We need the inner end cover of a wheel with a motor inside it. It turns with the wheel, closes it towards the suspension arm and carries one of its two bearings.

Measure along the axle from the arm's face, which stands still.
- Wheel drum: end face at 17 mm, bore 158 mm, outside 174 mm, six M4 threads on a 166 mm circle.
- Bearing 6006 (55 mm outside) from 12 to 25 mm. Its outer ring turns with the cover.
- Shaft seal, 42 mm outside, from 5 to 11 mm.
- Encoder ring, bore 66 mm, from 19 to 25 mm.
- Stator windings begin at 22 mm, outside a radius of 40 mm.

The bearing carries up to 650 N. The drum's magnets run only 0.5 mm from the stator, so bearing and drum must be concentric. Floors are wet-mopped. 600 a year.

Concentricity decides how this is made. I turn it from 6061 bar and cut the spigot and the bearing seat in one chucking, so the 0.5 mm magnet gap doesn't depend on a second clamping.

The spigot is 157.94 mm across and enters the drum by 2 mm. A 4 mm flange of 174 mm lies on the drum's end and takes six screws in 4.5 mm holes. Flange and spigot together make a 6 mm web that ends at 19 mm, 3 mm short of the windings.

The bearing's outer ring turns under a load that stands still, so its seat is tight at 54.98 mm. It ends at a step down to 42 mm, which is also the seal's bore. A 66 mm boss surrounds both seats. Its inner end locates the encoder ring, and its outer end starts at 4 mm, clear of the arm.

The part in FreeCAD (millimetres):

```python
"""Hub cover."""

import math
import FreeCAD as App
import Part
from FreeCAD import Vector

UP = Vector(0, 0, 1)
CLEARANCE = {3: 3.4, 4: 4.5, 5: 5.5, 6: 6.6, 8: 9}
LEAD_IN = 0.5
SEAT_TIGHT = 0.02  # N7, for outer rings that turn; they go in with retaining compound, as the warm aluminium grows by as much


def sin(degrees):
    return math.sin(math.radians(degrees))


def cos(degrees):
    return math.cos(math.radians(degrees))


RIM_D = 174
INNER_BEARING = (30, 38, 55, 12, 13)
ROTOR_D = 158
HUB_FROM = 17
HUB_COVER_T = 4
HUB_SPIGOT = 2
HUB_BOSS_D = 66
HUB_PCD = 166
SEAL_D = 42
SEAL_FROM = 5
SHOULDER = sum(INNER_BEARING[3:])
HUB_FLANGE = HUB_FROM - HUB_COVER_T
ENCODER_FROM = HUB_FROM + HUB_SPIGOT


def circle_of(count, diameter, first=0):
    return [(diameter / 2 * cos(first + 360 * k / count), diameter / 2 * sin(first + 360 * k / count)) for k in range(count)]


def contour(steps, end, inside=False):
    """Radius and height along a turned face, from steps of (z, diameter), with a lead-in on every outside corner."""
    way, points = (-1 if inside else 1), []
    for k, (z, d) in enumerate(steps):
        before, after = (way * (d - steps[n][1]) / 2 if 0 <= n < len(steps) else 9 for n in (k - 1, k + 1))
        to = steps[k + 1][0] if k + 1 < len(steps) else end
        first, last = min(LEAD_IN, 0.6 * before), min(LEAD_IN, 0.6 * after)
        points += [(d / 2 - way * first, z), (d / 2, z + first)] if first > 0 else [(d / 2, z)]
        points += [(d / 2, to - last), (d / 2 - way * last, to)] if last > 0 else [(d / 2, to)]
    return points


def half_section(outside, inside):
    points = [Vector(r, 0, z) for r, z in outside + inside[::-1]]
    return Part.Face(Part.makePolygon(points + points[:1]))


HUB_SCREWS = circle_of(6, HUB_PCD)
HUB_COVER_OUTSIDE = contour([(SEAL_FROM - 1, HUB_BOSS_D), (HUB_FLANGE, RIM_D), (HUB_FROM, ROTOR_D - 0.06), (ENCODER_FROM, HUB_BOSS_D)], SHOULDER)
HUB_COVER_INSIDE = contour([(SEAL_FROM - 1, SEAL_D), (INNER_BEARING[3], INNER_BEARING[2] - SEAT_TIGHT)], SHOULDER, inside=True)
HUB_COVER_HOLES = [Part.makeCylinder(CLEARANCE[4] / 2, HUB_COVER_T, Vector(x, y, HUB_FLANGE), UP) for x, y in HUB_SCREWS]

cover = half_section(HUB_COVER_OUTSIDE, HUB_COVER_INSIDE).revolve(Vector(0, 0, 0), UP, 360)
cover = cover.cut(HUB_COVER_HOLES)

result = cover
Part.show(result)
```
